A driver unloading stacked crates must first swing three sprung catches aside and keep them there. All three turn with one rod, and this part is the handle at the rod's rear end.

- The rod is 12 mm in diameter; its axis is the datum.
- Swing: 10° outboard from upright. It must hold at either end.
- A hand knob with an M8 stud screws into a fixed boss 145 mm straight above the axis, and can clamp the part against it.
- The catches' springs pull back with 5.2 Nm at full swing. Allow for a hasty pull of 200 N at the grip.
- A console wall stands 48 mm inboard of the axis.
- Gloved, sticky hands; rain and juice.
- Two on each machine, 40 a year.

The fixed knob can do all the holding if the handle carries an arc slot that slides past its stud. The slot lies 145 mm from the axis, spans 10° and is 8.4 mm wide. Its ends limit the swing, and the knob clamps the plate at either one.

The slot runs inboard from the upright line, because the handle moves outboard. The plate therefore widens to 35 mm on that side, still 13 mm short of the console. Above the slot a grip about 20 mm wide reaches up to 185 mm. Against the springs it asks 5.2 / 0.17 = 31 N of the hand.

I laser-cut it from 4 mm S355. A 200 N pull gives 34 Nm at the rod's 12.2 mm hole, where the 22 mm wide shank has 268 mm³: 127 MPa. It is welded to the rod, and both are zinc plated together, as paint would rub off under the knob.

The model, in CadQuery:

```python
"""Release lever."""

import math
import cadquery as cq

RACK_TOP = 940
TOP_RAIL = (50, 30, 1.5)
PAWL_Z = 770
PAWL_ROD = 12
PAWL_SWING = 10
RELEASE_T = 4
RELEASE_R = RACK_TOP - TOP_RAIL[0] / 2 - PAWL_Z


def plate(thickness, *corners):
    """A plate through corners (x, y, radius), rounded at each."""
    body = cq.Workplane("XY").polyline([corner[:2] for corner in corners]).close().extrude(thickness)
    for x, y, radius in corners:
        body = body.edges("|Z").edges(cq.selectors.NearestToPointSelector((x, y, thickness / 2))).fillet(radius)
    return body


def arc_slot(radius, start, end, width, depth):
    """A round-ended slot along an arc about the origin, between two angles."""

    def at(r, angle, along=0):
        a = math.radians(angle)
        return (r * math.cos(a) - along * math.sin(a), r * math.sin(a) + along * math.cos(a))

    inner, outer, middle = radius - width / 2, radius + width / 2, (start + end) / 2
    return (
        cq.Workplane("XY")
        .moveTo(*at(outer, start))
        .threePointArc(at(outer, middle), at(outer, end))
        .threePointArc(at(radius, end, width / 2), at(inner, end))
        .threePointArc(at(inner, middle), at(inner, start))
        .threePointArc(at(radius, start, -width / 2), at(outer, start))
        .close()
        .extrude(depth)
    )


def make_release_lever():
    """Turns about its origin; x points outboard. A knob clamps it at either end of its slot."""
    lever = plate(
        RELEASE_T,
        (11, -11, 10),
        (13, RELEASE_R + 40, 8),
        (-8, RELEASE_R + 40, 8),
        (-10, RELEASE_R + 13, 4),
        (-35, RELEASE_R + 11, 10),
        (-33, RELEASE_R - 15, 10),
        (-11, RELEASE_R - 35, 20),
        (-11, -11, 10),
    )
    lever = lever.cut(arc_slot(RELEASE_R, 90, 90 + PAWL_SWING, 8.4, RELEASE_T))
    return lever.cut(cq.Workplane("XY").circle((PAWL_ROD + 0.2) / 2).extrude(RELEASE_T))


result = make_release_lever()
```
